We need the upper frame member along the front right edge of a six-sided machine frame. It braces the frame and holds the foot of a sheet-metal hood.

Datum: the floor under the machine's centre, x to the right, y to the rear. The outer face runs from (528, -305) to the front corner at (0, -610). The rear end is welded to flat steel faces on the plane y = -305, between x = 428 and 528. The front end meets a matching member on the plane x = 0, and rests there on a leg whose top is at 745 mm. The top face is at 795.

Three M5 hood screws enter the outer face at a height of 786, at 75, 305 and 535 mm from the front corner. A fitter may lean on the middle with 500 N. Indoor use; 10 a year.

The two planes settle the ends. The member runs at 30 degrees to x, so the rear cut is 60 degrees from square and the front cut 30. Both are straight saw cuts through square tube, 552 mm apart on the centreline and 610 along the outer face.

The heights leave 50 mm, which suits S235 tube of 50 x 50 x 2. Leaning gives 500 x 552 / 4 = 69 N m. With a section modulus of about 5,700 mm³ that is 12 MPa, so a thicker wall would only add weight.

A 2 mm wall holds just two and a half turns of an M5 thread. I therefore drill three 7 mm holes for rivet nuts, through the outer wall only. They lie 16 mm above the tube's centreline, where the nuts still clear the inside of the top wall. The rail is welded in and painted with the frame.

The model, in build123d:

```python
"""Front right rail.

The origin is the tube's centre in the rear cut, at (478, -305, 770) from the brief's datum.
x runs along the tube to the front end, y points out through the outer face, and z is up.
"""

import math
from build123d import *

FRONT = (0, -1, 0)
BASED = (Align.CENTER, Align.CENTER, Align.MIN)
COS30 = math.cos(math.radians(30))


def polar(radius, angle):
    return radius * math.cos(math.radians(angle)), radius * math.sin(math.radians(angle))


def at_y(y, points):
    return [(x, y, z) for x, z in points]


RIVET_NUT = {4: (6, 8.5), 5: (7, 9.5)}  # hole, and length as set
TUBE, TUBE_WALL, TUBE_RADIUS = 50, 2, 4
HALF = TUBE / 2
HEX = 528
HEX_EDGE = HEX / COS30
FRAME_TOP = 795
TOP_Z = FRAME_TOP - HALF
FRONT_RAIL = (HEX - TUBE) / COS30
MITRES = (-60, 30)
SKIRT_PLAY = 0.2
SKIRT_SCREWS = (75, 305, 535)
SKIRT_SCREW_Z = 786


def toward(point, way):
    return Plane(origin=point, z_dir=way).location


def rounds(points, way, diameter, length, mode=Mode.ADD):
    with Locations(*[toward(p, way) for p in points]):
        Cylinder(diameter / 2, length, align=BASED, mode=mode)


def holes(points, way, diameter, depth):
    rounds(points, way, diameter, depth, Mode.SUBTRACT)


def tube_section(plane, size=(TUBE, TUBE), wall=TUBE_WALL, radius=TUBE_RADIUS):
    with BuildSketch(plane) as sketch:
        RectangleRounded(*size, radius)
        RectangleRounded(size[0] - 2 * wall, size[1] - 2 * wall, radius - wall, mode=Mode.SUBTRACT)
    return sketch.sketch


length = FRONT_RAIL
mitres = MITRES
skirt_holes = [(HEX_EDGE + SKIRT_PLAY / 2 - s - TUBE * COS30, SKIRT_SCREW_Z - TOP_Z) for s in SKIRT_SCREWS]

with BuildPart() as part:
    extrude(tube_section(Plane.YZ.offset(-TUBE)), amount=length + 2 * TUBE)
    split(bisect_by=Plane((0, 0, 0), z_dir=polar(1, -mitres[0])), keep=Keep.TOP)
    split(bisect_by=Plane((length, 0, 0), z_dir=polar(1, -mitres[1])), keep=Keep.BOTTOM)
    if skirt_holes:
        holes(at_y(HALF, skirt_holes), FRONT, RIVET_NUT[5][0], TUBE_WALL)

result = part.part
```
